- Yearly need: 180,000, three for each toy launcher. Children load them by hand.
- Datum: the launcher's axis, forward positive, in mm.
- A spring plunger waits behind the dart, its face at 10 when the dart is latched; it presses with 3.7 N and can give 0.7 more.
- The dart passes a 5.2 mm hole, then a tube 5.6 across at 26.5 that widens to 7.1 at its mouth, at 62.
- A sliding latch plate lies at 23.9 to 26.3. Its edge closes to 1.55 from the dart's axis, and the dart itself must push it open on the way in.
- Three tubes stand side by side, 14.4 between axes.
- Safety: tip radius at least 2; too long for a cylinder 57 deep; at most 0.08 J, of which the spring gives 0.03 J.
- It gets trodden on, bent and lost under furniture.

Polypropylene is light and bends where a stiffer plastic would snap, so the dart is one moulding of it, parted along its length.

It is 87 mm long, well over the 57 mm of the cylinder. The shaft is 4.8 mm across and runs free in the hole and the tube. Its tail ends in a ball of 1.2 mm radius on a cone of 30° half angle, which wedges the latch open whichever way the dart is turned.

At the latch plate's place the shaft steps down to a 3 mm neck. The step is square where the latch holds and sloped at the other end. The neck's narrowest part is 3.3 mm long for a 2.4 mm plate, so the dart can be pushed 0.7 mm too far and still latch.

The head has four fins, nearly 13 mm across, which leaves over 1.4 mm between neighbours. The fins thin from 2.3 to 1.9 mm, so they draw from the mould. The tip has a 2 mm radius.

CAD program (FreeCAD, mm):

```python
"""Dart. It lies along X, with a round-ended cone that opens the latch, a neck for it, and a round-tipped head with four tapered fins."""

import math
import FreeCAD as App
import Part
from FreeCAD import Vector

LATCH_LEVEL = 23.9
BARREL_BACK = 26.5
DART_TAIL, DART_TIP, DART_D, DART_NECK, DART_HEAD = 10.0, 97.0, 4.8, 3.0, 12.6
DART_BUTT, DART_CONE = 1.2, 30.0  # radius of the tail's round end and half angle of its cone: the lead-in for the latch
OVERTRAVEL = 0.7


def tan(degrees):
    return math.tan(math.radians(degrees))


def polar(at, radius, degrees):
    return (at[0] + radius * math.cos(math.radians(degrees)), at[1] + radius * math.sin(math.radians(degrees)))


def bearing(a, b):
    return math.degrees(math.atan2(b[1] - a[1], b[0] - a[0]))


def turned(point, about, degrees):
    return polar(about, math.dist(point, about), bearing(about, point) + degrees)


def revolved(edges):
    return Part.Face(Part.Wire(edges)).revolve(Vector(0, 0, 0), Vector(1, 0, 0), 360)


r, head, reach = DART_D / 2, DART_TIP - 23, DART_HEAD / 2 + 0.5
butt = polar((DART_TAIL + DART_BUTT, 0), DART_BUTT, 90 + DART_CONE)

# Fins: a round head cut to a cross, with the seam of the round head turned to lie between the fins
edge = Part.BSplineCurve()
edge.interpolate([Vector(head - 1, 1, 0), Vector(head + 2, 4.6, 0), Vector(head + 8, DART_HEAD / 2, 0), Vector(DART_TIP - 6, 5.1, 0), Vector(DART_TIP - 1, 1, 0)])
ends = Part.makePolygon([Vector(head - 1, 1, 0), Vector(head - 1, 0, 0), Vector(DART_TIP - 1, 0, 0), Vector(DART_TIP - 1, 1, 0)])
fins = revolved([edge.toShape()] + ends.Edges).rotated(Vector(0, 0, 0), Vector(1, 0, 0), 45)
corners = [turned(corner, (0, 0), way) for way in (0, 90, 180, 270) for corner in ((reach, -0.95), (reach, 0.95), (1.15, 1.15))]
cross = Part.Face(Part.makePolygon([Vector(head - 2, y, z) for y, z in corners + corners[:1]]))
fins = fins.common(cross.extrude(Vector(DART_TIP - head + 2, 0, 0)))

# Shaft, from the round tail to the round tip
tail_arc = Part.Arc(Vector(DART_TAIL, 0, 0), Vector(*polar((DART_TAIL + DART_BUTT, 0), DART_BUTT, 135 + DART_CONE / 2), 0), Vector(*butt, 0))
barrel = Part.makePolygon([
    Vector(*butt, 0),
    Vector(butt[0] + (r - butt[1]) / tan(DART_CONE), r, 0),
    Vector(LATCH_LEVEL, r, 0),
    Vector(LATCH_LEVEL, DART_NECK / 2, 0),
    Vector(BARREL_BACK + OVERTRAVEL, DART_NECK / 2, 0),
    Vector(BARREL_BACK + 2, r, 0),
    Vector(head, r, 0),
])
head_arc = Part.Arc(Vector(head, r, 0), Vector(head + 9, 2.6, 0), Vector(DART_TIP - 2, 2, 0))
tip_arc = Part.Arc(Vector(DART_TIP - 2, 2, 0), Vector(*polar((DART_TIP - 2, 0), 2, 45), 0), Vector(DART_TIP, 0, 0))
axis = Part.LineSegment(Vector(DART_TIP, 0, 0), Vector(DART_TAIL, 0, 0))
shaft = revolved([tail_arc.toShape()] + barrel.Edges + [head_arc.toShape(), tip_arc.toShape(), axis.toShape()])

result = shaft.fuse(fins).removeSplitter()
Part.show(result)
```
